This is the rear wall of the box on a robot's deck, exposed to rain; it carries the control panel and backs up a guard rail. Taking the centre plane and the hull's top edge as zero, the box's side walls have their inner faces at ±187 mm and the lid rests 124 mm up, while a header of the hull, 240 mm wide, rises 16 mm into the wall's lower edge. The panel, 300 × 74 mm and centred 67 mm up, has M4 screws at ±141 mm, 41 and 93 mm up, and five controls from -100 to 95 mm, whose 27 mm nuts sit behind it; the rail's M6 bolts lie at ±168 mm, 37 mm up, and one can press on the wall with 740 N through a 16 mm spacer. The yearly need is 25.

A third of the wall is cut away, so what matters is where metal remains. I use 5 mm 5052, laser-cut flat and welded to the side walls.

A window of 256 × 48 mm lets the controls and their nuts through, while the panel overlaps it by 13 mm above and below and 22 mm at the ends. The notch below clears the header by 2 mm at each side and 1 mm on top. Between notch and window a 26 mm band stays, and 33 mm stays above.

The rail's bolts are the only real load. Each lies 19 mm from a side wall, so the 740 N goes almost straight into the welded corner, and under the spacer the pressure is only about 5 MPa. Bending sets the thickness: 740 N × 19 mm is 14 N m, which over some 54 mm of the corner would make about 170 MPa in 3 mm sheet, while 5052 softened by welding yields at about 90. Such a wall would stay bent there after a hard knock; at 5 mm the stress is about 62 MPa. The side walls, of 3 mm, needn't match it: as they give, the wall spans between them like a beam, with at most 740 N × 19 mm × 355 / 374 = 13.3 N m under the bolt, where the hole leaves 45 of the 54 mm and the stress is about 71 MPa.

The outer face stays in line with the hull, so the wall reaches 2 mm further into the box than 3 mm sheet would. I have asked the designers of the lid's two rear cleats, the two seat bars along the side walls and the two foam strips on the hull's top edge to take 2 mm off each where it meets this wall, or the wall would run into the metal and land on the foam. The cleats' threads stay where they are. All six threads are pressed-in nuts, in holes of 5.4 and 8.7 mm, because a thread cut in aluminium wants a depth of about one and a half times its diameter, 6 and 9 mm here, and nobody can reach behind with a spanner once the box is closed.

The model, in FreeCAD:

```python
"""Box rear. Heights (y) count from the ground, so the hull's top edge lies at 328; z runs from the outer face into the box."""

import FreeCAD as App
import Part
from FreeCAD import Vector

CLINCH_HOLE = {4: 5.4, 5: 6.4, 6: 8.7}
THIN = 2
SHEET = 3
PLATE = 5  # this wall: SHEET would stay bent after a hard knock on the rail
HULL_HALF = 185
DECK_Z = 331
EDGE_Z = DECK_Z - SHEET
HEADER_HALF = 120
HEADER_TOP = 344
BOX_HALF = HULL_HALF + THIN + SHEET
BOX_TOP = 452
PANEL_Z = 395
PANEL_SCREWS = [(x, PANEL_Z + z) for x in (-141, 141) for z in (-26, 26)]
REAR_RAIL_BOLT_XS = (-168, 168)
TAIL_RAIL_Z = 365


def holes(diameter, points):
    """Round holes through the plate, as cylinders to cut."""
    return [Part.makeCylinder(diameter / 2, PLATE, Vector(x, y, 0)) for x, y in points]


def panel(x0, x1, y0, y1, radius=0):
    """A rectangle as thick as the plate, by its edges."""
    box = Part.makeBox(x1 - x0, y1 - y0, PLATE, Vector(x0, y0, 0))
    if radius:
        corners = [e for e in box.Edges if abs(e.Vertexes[0].Z - e.Vertexes[1].Z) > PLATE / 2]
        box = box.makeFillet(radius, corners)
    return box


rear = panel(SHEET - BOX_HALF, BOX_HALF - SHEET, EDGE_Z, BOX_TOP)
rear = rear.cut(panel(-128, 128, PANEL_Z - 24, PANEL_Z + 24, 6))
rear = rear.cut(panel(-HEADER_HALF - 2, HEADER_HALF + 2, 0, HEADER_TOP + 1, 4))
rear = rear.cut(holes(CLINCH_HOLE[4], PANEL_SCREWS))
rear = rear.cut(holes(CLINCH_HOLE[6], [(x, TAIL_RAIL_Z) for x in REAR_RAIL_BOLT_XS]))

result = rear
Part.show(result)
```
